- Job: hang a gearmotor under the flat platform of a small robot car. One of these parts stands on each side of the gearbox, 80,000 a year in all.
- Datum: midway between the gearbox's two M3 screw holes, which lie 17.5 mm apart, one above the other.
- Platform: 3 mm acrylic, underside 12.2 mm and top 15.2 mm above the datum. The part passes through an opening of 10.3 × 3.3 mm, or an equally long notch in the platform's edge, centred on the screw line, and must not pull down through it.
- Gearbox: flat side faces. Its top touches the platform on narrow ribs, 1.5 mm behind and 23.5 mm ahead of the screw line.
- Load: a held wheel twists the gearbox with 0.2 N m, shared by two of these parts.
- Dry indoor use; cost matters most.

The opening takes a 3 mm sheet, so I cut the part from the platform's own acrylic by laser. It needs no tool and fits between the larger blanks.

It is a T. The stem is 10 mm wide, 0.3 mm less than the opening, and reaches 28 mm down from the platform's top, past both screws. The head is 15.5 × 6 mm and overlaps the opening by 2.6 mm at each end, so the platform is trapped between head and gearbox.

When the gearbox twists, one end of the head bears down while the near rib pushes up: 100 N mm / (7.75 + 1.5) mm = 11 N. On a section 6 mm high and 3 mm thick that is under 2 MPa.

The screw holes are 3.5 mm, because the sheet's thickness scatters and shifts the head's seat. They leave 3.25 mm of acrylic on each side. Acrylic cracks if the screws are overtightened, so they are only snugged up.

CAD program (CadQuery, mm):

```python
"""Motor tab. The origin lies between the two screw holes."""

import cadquery as cq

SHEET = 3
TAB_HEAD_W, TAB_HEAD_H = 15.5, 6
TAB_W, TAB_STEM = 10, 28
TAB_HOLE = 3.5
BOX_H = 23
MOUNT_PITCH = 17.5
PAD_H = 0.7
DECK_UNDER = BOX_H / 2 + PAD_H
DECK_TOP = DECK_UNDER + SHEET

tab = (
    cq.Workplane("XY")
    .moveTo(0, DECK_TOP + TAB_HEAD_H / 2)
    .rect(TAB_HEAD_W, TAB_HEAD_H)
    .extrude(SHEET)
    .moveTo(0, DECK_TOP - TAB_STEM / 2)
    .rect(TAB_W, TAB_STEM)
    .extrude(SHEET)
    .edges("|Z").edges("<Y").fillet(1.5)
    .edges("|Z").edges(">Y").fillet(0.5)
)

result = tab.cut(
    cq.Workplane("XY")
    .pushPoints([(0, -MOUNT_PITCH / 2), (0, MOUNT_PITCH / 2)])
    .circle(TAB_HOLE / 2)
    .extrude(SHEET)
)
```
